On the left side of a quadcopter, one piece has to clamp the roots of two 6 mm thick arms onto the bottom plate. Measure x from the centreline, y from the middle between the rotors (nose negative) and z from the plate's upper face. M3 screws come up through the arms at (21.5, -44.8) and (26, 12.5). Another passes at (21, 33.5) into a standoff that stands at z 11. The plate has a 2 mm locating hole at (18.8, -51.6).

Three 1.8 mm motor leads lie side by side on each arm, which run toward (87.3, -68.6) at 25° and (89.7, 68.6) at 36° to the cross axis. Soft covers plug into 2 mm holes: from above at (19, -49.5) and (24.7, -28.3), and from outside at y -23.5 and -0.5, z 8.5. A 0.8 mm light board, 18 mm long, lies against the outer side at y -12, behind a cover whose inner face is at x 27.2. At full thrust an arm levers upward with about 53 N. Yearly need: 3,000.

The beam must bridge both arms and still sit firmly on the plate, so it is 5 mm deep over the arms and has a foot at each end. The front foot carries a 1.9 mm pin for the locating hole. The rear foot is a 6.6 mm boss round the standoff's screw.

I mill it from 7075-T6 and anodise it. The arm screws get M3 threads through the full 5 mm, ample for 53 N.

Over each arm a groove 7.8 mm wide and 2.4 mm high passes the three leads, which take 5.5 mm side by side. Between the arms the beam narrows to 2.8 mm, with its outer face at x 25.2. That leaves 2 mm behind the cover for the light board and its wires. The outside covers' peg holes go right through this thin part. The exposed upper edges have 2 mm bevels.

CAD program (build123d, mm):

```python
"""Left beam. The plate's upper face is at z = 5 here, so every height is 5 more than in the brief."""

import functools
import math
from build123d import *

PLATE_Z, PLATE_T = 2.5, 2.5
ARM_Z, ARM_T = PLATE_Z + PLATE_T, 6
ARM_TOP = ARM_Z + ARM_T
BEAM_TOP = ARM_TOP + 5
M3_CLEAR = 3.2
LEAD_IN = 0.3
BEVEL_RUN = 0.4
FRONT, REAR = (87.3, -68.6, -25), (89.7, 68.6, 36)
ROOT_SCREW = {FRONT: (21.5, -44.8), REAR: (26, 12.5)}  # through the arm into the beam
SHORT_POST = (21, 33.5)
BEAM_TIP, BEAM_KNEE, BEAM_INNER, BEAM_WAIST, BEAM_OUTER, BEAM_BEVEL = (17.3, -56.8), (27, -44.3), 22.4, 25.2, 29.7, 2
BEAM = [(*BEAM_TIP, 0.4), BEAM_KNEE, (27, -27.5, 1), (BEAM_WAIST, -25.5, 1.6), (BEAM_WAIST, 3, 1.6), (BEAM_OUTER, 3), (BEAM_OUTER, 29), (24, 37.2, 2), (17.6, 37.2, 3), (17.6, 30, 2), (BEAM_INNER, 27, 2), (BEAM_INNER, -41.2, 1.6), (17.3, -42.5, 1)]
BEAM_BEVELS = [((16.2, -58.2), (28.1, -42.9), BEAM_BEVEL), ((BEAM_OUTER, 2.5), (BEAM_OUTER, 31), BEAM_BEVEL)]  # from, to, size
BEAM_FOOT_Y, BEAM_BOSS_D = -50, 6.6
BEAM_PIN = (18.8, -51.6)
BEAM_PIN_SIZE = (1.9, 2)
WIRE_WAY, WIRE_WAY_AT = (7.8, 2.4), {FRONT: 0.6, REAR: -0.6}  # the grooves for the motor leads: width and height, and how far their middle lies off the arm's line, toward the other arm
PEG_D = 2
PEG_L = 2.5
SHOULDER_PEGS = [(19, -49.5), (24.7, -28.3)]
PANEL_PEGS, PANEL_PEG_Z = [-23.5, -0.5], 13.5
CUT = Mode.SUBTRACT


def level(z):
    return Plane.XY.offset(z)


def side(x):
    return Plane.YZ.offset(x)


def rectangle(x0, x1, y0, y1, r=0):
    return [(x0, y0, r), (x1, y0, r), (x1, y1, r), (x0, y1, r)]


def anticlockwise(points):
    area = sum(p[0] * q[1] - q[0] * p[1] for p, q in zip(points, points[1:] + points[:1]))
    return points if area > 0 else points[::-1]


def corners(points):
    """Each corner with the unit ways to the corner before and after it, and its radius."""
    points = anticlockwise(list(points))
    spots = [Vector(*p[:2]) for p in points]
    for k, (point, spot) in enumerate(zip(points, spots)):
        yield spot, (spots[k - 1] - spot).normalized(), (spots[(k + 1) % len(spots)] - spot).normalized(), point[2] if len(point) > 2 else 0


def rounded(points):
    """For each (x, y) corner its point or, if a third number rounds it, the start, middle and end of its arc."""
    turns = []
    for spot, back, on, r in corners(points):
        half = math.radians(back.get_angle(on)) / 2
        reach = r / math.tan(half)
        turns.append((spot + back * reach, spot + (back + on).normalized() * (r / math.sin(half) - r), spot + on * reach) if r else (spot,))
    return turns


def outline(points, plane=Plane.XY):
    """A sketch through such corners."""
    turns = rounded(points)
    with BuildSketch(plane) as sketch:
        with BuildLine():
            for turn, following in zip(turns, turns[1:] + turns[:1]):
                if len(turn) == 3:
                    ThreePointArc(*turn)
                Line(turn[-1], following[0])
        make_face()
    return sketch.sketch


def circles(points, d, plane=Plane.XY):
    with BuildSketch(plane) as sketch:
        with Locations(*points):
            Circle(d / 2)
    return sketch.sketch


def motor_place(motor, hand=1):
    """On top of the arm, x along it; hand is 1 on the left, -1 on the right."""
    x, y, heading = motor
    return Pos(hand * x, y, ARM_TOP) * Rot(0, 0, heading if hand > 0 else 180 - heading)


def bevel(start, end, size, plane):
    """What a 90 degree cutter takes off the edge from start to end, which lies in the plane with the metal to its left."""
    start, end = Vector(*start[:2]), Vector(*end[:2])
    way = (end - start).normalized()
    with BuildSketch(plane.offset(0.1 - size - BEVEL_RUN)) as tip:
        with Locations((start + end) / 2 + Vector(way.Y, -way.X) * BEVEL_RUN):
            SlotCenterToCenter((end - start).length, 0.2, rotation=math.degrees(math.atan2(way.Y, way.X)))
    with BuildPart() as part:
        extrude(tip.sketch, size + BEVEL_RUN + 0.2, taper=-45)
    return part.part


@functools.cache
def make_left_beam():
    with BuildPart() as part:
        extrude(outline(BEAM, level(ARM_Z)), BEAM_TOP - ARM_Z)
        # it bridges the arm roots on a foot at each end
        extrude(outline(rectangle(10, 35, BEAM_FOOT_Y, 45), level(ARM_Z)), ARM_T, mode=CUT)
        extrude(circles([SHORT_POST], BEAM_BOSS_D, level(ARM_Z)), ARM_T)
        extrude(circles([BEAM_PIN], BEAM_PIN_SIZE[0], level(ARM_Z)), -BEAM_PIN_SIZE[1])
        chamfer(part.faces().sort_by(Axis.Z)[0].edges(), LEAD_IN)
        for motor, middle in WIRE_WAY_AT.items():
            extrude(outline(rectangle(-100, -55, middle - WIRE_WAY[0] / 2, middle + WIRE_WAY[0] / 2), Plane(motor_place(motor))), WIRE_WAY[1], mode=CUT)
        for edge in BEAM_BEVELS:
            add(bevel(*edge, level(BEAM_TOP)), mode=CUT)
        extrude(circles(ROOT_SCREW.values(), 3, level(BEAM_TOP)), -BEAM_TOP, mode=CUT)  # M3
        extrude(circles([SHORT_POST], M3_CLEAR, level(BEAM_TOP)), -BEAM_TOP, mode=CUT)
        extrude(circles(SHOULDER_PEGS, PEG_D, level(BEAM_TOP)), -PEG_L - 0.5, mode=CUT)
        extrude(circles([(y, PANEL_PEG_Z) for y in PANEL_PEGS], PEG_D, side(BEAM_INNER)), 10, mode=CUT)
    return part.part


result = make_left_beam()
```
